This drum turns a manipulator's arm link by two 2 mm stainless ropes that pull opposite ways, each ending in a swaged ball. One design must serve two places. In the first it is screwed to the arm's flank, with four M4 screws on a 38 mm circle, and centres on a bearing flange 25 mm across that stands 1.5 mm proud. In both it sits on a 13 mm hexagon shaft and must have no backlash.

From the flank, the ropes run in planes at 2.2 and 5.2 mm, with their middles 28 mm from the axis. A bearing's inner ring, 15 mm bore, faces the drum 18 mm from the flank. A wall passes 34 mm from the axis. On the master arm an 8 mm stop rod also runs past the drum, parallel to the axis, with its near side 31.3 mm from it. Worst rope pull is 700 N, worst torque 19.5 N m. Dry, indoors. 160 a year.

Torque enters through a small hexagon, so I take 7075-T6 rather than a softer aluminium, turned from bar, broached and anodised.

The rim is 60 mm across and clears the wall by 4 mm, and the stop rod by 1.3 mm. Two grooves 2.2 mm wide and 3 mm deep keep each rope in its own plane. Two 5 mm holes on a 44 mm circle hold the swaged balls. From each, a slot 2.5 mm wide runs straight out through the rim over its full 7.5 mm, so ball and rope drop in from the side. Holes on a 50 mm circle, without slots, would break into the grooves' round floors by only 0.5 mm; the opening would be 1.8 mm wide, and the 2 mm rope couldn't pass. A slot alone wouldn't cure that: such a hole is 3.1 mm wide at the floor, wider than the slot, and the rope would turn on a knife edge. On 44 mm there is 2.5 mm of metal between hole and floor, enough to hold the ball and to round the slot's edges to 2 mm where the rope turns into its groove. Above the floor the slot widens to 9 mm, which lets the cutter round them. A ball that fills its hole touches the flank and lies 0.3 mm out of the nearer rope's plane, which the slot allows.

A recess of 25.04 mm, 1.5 mm deep, centres on the bearing's flange, with a further relief that clears its inner ring. The rim is 7.5 mm wide. Beyond it the hub narrows to 30 mm, which leaves room for the M4 heads on their 38 mm circle. Overall length is 17.95 mm, just inside the 18 mm.

The hexagon is broached 0.1 mm over size to slide on easily. An M5 set screw through the hub takes up that play, so the drum has no backlash.

CAD program (build123d, mm):

```python
"""Rope drum."""

import math
from functools import cache
from build123d import *

SLOT_HALF = 43
THICK_ROPE = 2
DRUM_R = 28
DRUM_X = 25
DRUM_GROOVES = (2.2, 5.2)
DRUM_PCD = 38
DRUM_SET = 12.5
BIG_HEX = 13
DRUM_PLAY = 0.06  # more room on its hexagon, which the set screw takes up
END_BEARING = (10, 22, 6)
FLANGE_LIP = 1.5
ELBOW_FLANGE = 1.5
RUN = 0.04
COARSE = {2.5: 0.45, 3: 0.5, 4: 0.7, 5: 0.8, 6: 1, 8: 1.25, 10: 1.5, 12: 1.75, 16: 2, 20: 2.5, 24: 3}
CLEAR = {2.5: 2.9, 3: 3.4, 4: 4.5, 5: 5.5, 6: 6.6, 8: 9, 10: 11, 12: 13.5}
X, Y, Z = Vector(1, 0, 0), Vector(0, 1, 0), Vector(0, 0, 1)
CUT = Mode.SUBTRACT


def polar(r, degrees):
    return r * math.cos(math.radians(degrees)), r * math.sin(math.radians(degrees))


def circle_of(d, count, start=0):
    return [polar(d / 2, start + k * 360 / count) for k in range(count)]


def spot(at, way=Z):
    """The place whose z axis points along way."""
    return Plane(Vector(at), x_dir=Y if abs(Vector(way).X) > 0.99 else X - Vector(way) * Vector(way).X, z_dir=way).location


def outline(points):
    """A face through (x, y) corners; (x, y, r) is rounded."""
    runs = []
    for k, p in enumerate(points):
        b = Vector(p[:2])
        u, v = ((Vector(q[:2]) - b).normalized() for q in (points[k - 1], points[(k + 1) % len(points)]))
        if len(p) > 2 and p[2]:
            half = math.radians(u.get_angle(v)) / 2
            runs.append([b + u * p[2] / math.tan(half), b + (u + v).normalized() * p[2] * (1 / math.sin(half) - 1), b + v * p[2] / math.tan(half)])
        else:
            runs.append([b])
    edges = []
    for run, after in zip(runs, runs[1:] + runs[:1]):
        if len(run) > 1:
            edges.append(Edge.make_three_point_arc(*run))
        if (after[0] - run[-1]).length > 1e-6:
            edges.append(Edge.make_line(run[-1], after[0]))
    face = Face(Wire(edges))
    return face if face.normal_at().Z > 0 else -face


def hexagon(flats):
    return outline(circle_of(flats / math.cos(math.pi / 6), 6))


def layer(face, start, end, plane=Plane.XY, mode=Mode.ADD):
    """Extrudes a sketch between two heights over its plane."""
    extrude(plane.offset(start) * face, end - start, dir=plane.z_dir, mode=mode)


def turned(points, at=Location(), mode=Mode.ADD):
    """Revolves a profile of (radius, z) corners."""
    add(at * Solid.revolve(Plane.XZ * outline(points), 360, Axis.Z), mode=mode)


def pilot(d, kind):
    """The drill that goes before a tap or reamer, and how much deeper it goes."""
    return (round(d - COARSE[d] + 0.001, 1), 2.5 * COARSE[d]) if kind == "tap" else (round(d - (0.1 if d < 2.5 else 0.2), 1), 1) if kind == "ream" else (d, 0)


def hole(mouths, way, d, depth, kind="drill", blind=False, sink=0, recess=None):
    """Holes from their mouths along way. kind: drill, ream, tap or flat; sink: a countersink's diameter; recess: a counterbore's (diameter, depth)."""
    mouth = [(sink / 2 + 0.1, -0.1), (d / 2, (sink - d) / 2)] if sink else [(recess[0] / 2, -0.1), (recess[0] / 2, recess[1]), (d / 2, recess[1])] if recess else [(d / 2, -0.1)]
    line = [(0, -0.1), *mouth]
    core, past = pilot(d, kind)
    line.append((d / 2, depth))
    if blind and past:
        line += [(core / 2, depth), (core / 2, depth + past)]
    line.append((0, line[-1][1] + (core / 2 * math.tan(math.radians(20)) if blind and kind != "flat" else 0)))
    tool = Solid.revolve(Plane.XZ * outline(line), 360, Axis.Z)
    add([spot(at, way) * tool for at in mouths], mode=CUT)


def broach(across, start, end, turn=0):
    """A hexagon hole along z, a slip fit on a shaft of that size."""
    layer(Rot(0, 0, turn) * hexagon(across + RUN), start, end, mode=CUT)


def rope_groove(r, rim, rope, count=1, z=0):
    """For so many ropes side by side whose middles lie at the radius r."""
    half, corner = count * rope / 2 + 0.1, rope / 2 + 0.1
    return [(rim, z - half), (r - rope / 2, z - half, corner), (r - rope / 2, z + half, corner), (rim, z + half)]


@cache
def make_rope_drum():
    root, rim, long = DRUM_R - THICK_ROPE / 2, DRUM_R + 2, SLOT_HALF - DRUM_X - 0.05
    grooves = [p for z in DRUM_GROOVES for p in rope_groove(DRUM_R, rim, THICK_ROPE, z=z)]
    seat, relief = END_BEARING[1] / 2 + FLANGE_LIP + RUN / 2, ELBOW_FLANGE + 0.5  # it centres on the end bearing's flange, and clears its inner ring
    with BuildPart() as part:
        turned([(BIG_HEX / 2, relief), (9.5, relief), (9.5, ELBOW_FLANGE), (seat, ELBOW_FLANGE), (seat, 0), (rim, 0), *grooves, (rim, 7.5), (15, 7.5), (15, long - 1), (9.5, long - 1), (9.5, long), (BIG_HEX / 2, long)])
        broach(BIG_HEX + DRUM_PLAY, 0, long)
        hole([(x, y, 7.5) for x, y in circle_of(DRUM_PCD, 4, 45)], -Z, CLEAR[4], 7.5)
        hole([(x, y, 7.5) for x, y in circle_of(2 * root - 10, 2)], -Z, 5, 7.5)  # for the ropes' swaged balls
        side = [(root - 5, -1.25), (root - 0.1, -1.25, 2), (root - 0.1, -4.5, 1), (rim + 1, -4.5)]
        slot = outline(side + [(x, -y, *r) for x, y, *r in side[::-1]])  # lets ball and rope in from the side; the rope turns on its rounded edges
        for turn in (0, 180):
            layer(Rot(0, 0, turn) * slot, 0, 7.5, mode=CUT)
        hole([(0, 15, DRUM_SET)], -Y, 5, 16 - BIG_HEX / 2, "tap")
    return part.part


result = make_rope_drum()
```
